Three ejectors blow out of the end of a vacuum gripper's housing, next to people. This cover encloses their exhaust and lets it out gently. Datum: the middle of the lower edge of the housing's end face, which is 82 mm wide and 41 mm high.

- Jet tubes stand out 20.5 mm at height 13, at 0 and ±21.5 sideways. Hexagon nuts round them, 16 mm across flats, stand out 8 mm; the first 2 mm of these are round and 20 mm across.
- Fixing points: two M4 threads at height 29, ±12.75 sideways, each in a recess 8 mm across and 1.8 mm deep.
- Inside it needs room for foam linings 46 mm long and a foam baffle 6 mm thick behind them.
- Below, two ledges 82.4 mm apart flank the housing.
- Exhaust: up to about 770 l/min of free air.
- Staff remove it often for cleaning, with one hand tool.
- 1,000 a year.

The foam needs length, so the cap reaches 70.5 mm from the housing and continues its outline, with walls of 2.5 mm. Eight 9 mm vents in the end wall, three above five, give 509 mm² for the exhaust: 770 l/min leaves them at 25 m/s, and they hold back about 0.01 bar against the ejectors. The upper three alone would give 191 mm². That is too little: the air would leave them at 67 m/s, which is not gentle, and they would hold back about 0.07 bar. The lower five are 12.75 mm apart at height 8.8, where they just clear the rounded corner inside and leave 1.6 mm of wall under the upper ones.

Two deep wells run from the end wall almost to the housing. Their screws clamp only 2.5 mm of plastic there, so M4 x 12 is long enough and the cap's length is never squeezed. Short spigots round the screws enter the housing's recesses and locate the cap. The wells are 9 mm wide at the mouth and, after draft, still pass a 7 mm screw head.

At 1,000 a year I mould it in glass-filled polyamide. Every wall has 0.6° of draft along the housing's axis, so the mould simply opens and shuts: a core forms the room, and pins form the wells.

The part in build123d (millimetres):

```python
"""Silencer cap."""

from build123d import *

CLEARANCE = {2: 2.2, 3: 3.4, 4: 4.5, 5: 5.5, 6: 6.6}
DRAFT = 0.6
END_R, EDGE_R = 10, 5  # radii of the end's top edge, and of the side edges, as on the housing
HOUSING_L, HOUSING_W, HOUSING_H, CAP_WALL = 220, 82, 41, 2.5
BODY_X1 = 39.5
SILENCER_CAP_L = HOUSING_L / 2 - BODY_X1
VENT_D, VENT_PITCH, VENT_Z, WELL_Z = 9, 25.5, 19.4, 29
LOW_VENT_Z = 8.8  # just clear of the room's rounded corner
VENTS = [(i * VENT_PITCH, VENT_Z) for i in (-1, 0, 1)] + [(i * VENT_PITCH / 2, LOW_VENT_Z) for i in range(-2, 3)]
SILENCER_WELLS = [(i * VENT_PITCH / 2, WELL_Z) for i in (-1, 1)]
CAP_ROOT_R = 1
WELL_WALL = 1.7
WELL_SPIGOT_D = 7.6
WELL_SPIGOT_L = 1.5


def cap_form(length, inset):
    """An end cap's outside, or with inset its room; the mouth lies at x = 0."""
    with BuildPart() as form:
        with BuildSketch(Plane.YZ), Locations((0, HOUSING_H / 2)):
            Rectangle(HOUSING_W - 2 * inset, HOUSING_H - 2 * inset)
        extrude(amount=length - inset, taper=DRAFT)
        fillet(form.faces().sort_by(Axis.X)[-1].edges().sort_by(Axis.Z)[-1], END_R - inset)
        sides = form.faces().sort_by(Axis.Y)
        fillet([e for side in (sides[0], sides[-1]) for e in side.edges() if e.center().X > 1 and e.center().Z > EDGE_R], EDGE_R - inset)
    return form.part


def cap_room(length, wells, d, start):
    """The room in an end cap, less the tubes of its screw wells, which begin at x = start."""
    with BuildPart() as room:
        add(cap_form(length, CAP_WALL))
        fillet(room.faces().sort_by(Axis.Z)[0].edges().filter_by(lambda e: e.center().X > 1), CAP_ROOT_R)
        with BuildSketch(Plane.YZ.offset(length)), Locations(*wells):
            Circle(d / 2 + WELL_WALL)
        extrude(amount=start - length, taper=DRAFT, mode=Mode.SUBTRACT)
    return room.part


def well_bores(length, wells, d, start):
    """The screw wells, open toward a cap's end face."""
    with BuildPart() as bores:
        with BuildSketch(Plane.YZ.offset(length)), Locations(*wells):
            Circle(d / 2)
        extrude(amount=start + CAP_WALL - length, taper=DRAFT)
    return bores.part


SILENCER_CAP = (SILENCER_CAP_L, SILENCER_WELLS, VENT_D, 0)

with BuildPart() as cap:
    add(cap_form(SILENCER_CAP_L, 0))
    add(cap_room(*SILENCER_CAP), mode=Mode.SUBTRACT)
    add(well_bores(*SILENCER_CAP), mode=Mode.SUBTRACT)
    with BuildSketch(Plane.YZ), Locations(*SILENCER_WELLS):  # spigots locate it on the body
        Circle(WELL_SPIGOT_D / 2)
    extrude(amount=-WELL_SPIGOT_L, taper=5)
    with BuildSketch(Plane.YZ), Locations(*SILENCER_WELLS):
        Circle(CLEARANCE[4] / 2)
    extrude(amount=CAP_WALL, both=True, mode=Mode.SUBTRACT)
    with BuildSketch(Plane.YZ.offset(SILENCER_CAP_L)), Locations(*VENTS):
        Circle(VENT_D / 2)
    extrude(amount=-CAP_WALL, mode=Mode.SUBTRACT)

result = cap.part
```
